In a grinding head the stone's carrier floats on springs against a pressing plate. Two posts a head guide the plate and limit how far it floats. Heights are from the carrier's lower plate, on which a post stands.

- The pressing plate is 15 thick, with 12.5 holes for the posts. Its top must be free to move from 82 down to 67, and no lower.
- A 16 mm sleeve stands on the post at 82 and is the upper stop.
- Around the post, between the lower plate and the pressing plate, stands a coil spring with a 16 inside diameter and a free length of 69. It must not buckle.
- M6 screws reach 11.5 into the post from below and 11 from above.
- At the lower stop the feed can press with 2.7 kN, shared by two posts.
- The head tilts up to 70°, in grinding dust. Each year takes 80 posts.

One stepped pin does all three jobs: column, guide and stop. It is bright 11SMnPb30 bar, which turns and taps cleanly, zinc-plated against the wet dust.

The body is 15 in diameter, so the spring's 16 bore is guided with 0.5 all round. It ends in a shoulder at 52. With its top at 67 the 15 thick plate has its underside exactly there. Above the shoulder a 12 neck runs through the plate's 12.5 hole to the full length of 82, where the sleeve sits.

At the lower stop each shoulder takes 1,350 N. The ring that bears, between 12.5 and 15, has 54 mm², so the pressure is 25 MPa, well within the steel.

Both ends are tapped M6, 14 deep, for the screws that reach in 11.5 and 11. The bar's own surface serves as the body, so only the neck and the ends are machined.

CAD program (FreeCAD, mm):

```python
"""Float post. It guides a spring and the pressing plate (SADDLE in the names below), and its shoulder ends the float."""

import FreeCAD as App
import Part
from FreeCAD import Vector

PITCH = {3: 0.5, 4: 0.7, 5: 0.8, 6: 1, 8: 1.25, 10: 1.5, 12: 1.75, 20: 2.5}  # ISO metric coarse
LEAD_IN = 0.5
FLOAT = 15
PLATE_T = 15
STONE_Z = -40
BASE_Z = STONE_Z + 87
BASE_T = 20
CHEEK_H = 106
MOTOR_PLATE_Z = BASE_Z + BASE_T + CHEEK_H
POST_D = (15, 12)
POST_TAP = 14
FLOAT_SLEEVE = (16, 24)
SADDLE_TOP = MOTOR_PLATE_Z - FLOAT_SLEEVE[1]
Z = Vector(0, 0, 1)


def tapped(shape, at, direction, size, depth):
    """Blind tapped holes, drilled three pitches deeper than the thread."""
    thread = Part.makeCylinder(size / 2, depth, at, direction)
    drill = Part.makeCylinder(round(size - PITCH[size] + 0.01, 1) / 2, depth + 3 * PITCH[size], at, direction)
    return shape.cut(thread).cut(drill)


(body, neck), length = POST_D, SADDLE_TOP - BASE_Z - BASE_T
shoulder = length - PLATE_T - FLOAT

p = Part.makeCylinder(body / 2, shoulder)
p = p.fuse(Part.makeCylinder(neck / 2, length - shoulder, Vector(0, 0, shoulder))).removeSplitter()
ends = [e for e in p.Edges if min(abs(e.CenterOfMass.z), abs(e.CenterOfMass.z - length)) < 1e-4]
p = p.makeChamfer(LEAD_IN, ends)

p = tapped(p, Vector(0, 0, length), -Z, 6, POST_TAP)
p = tapped(p, Vector(0, 0, 0), Z, 6, POST_TAP)

result = p
Part.show(result)
```
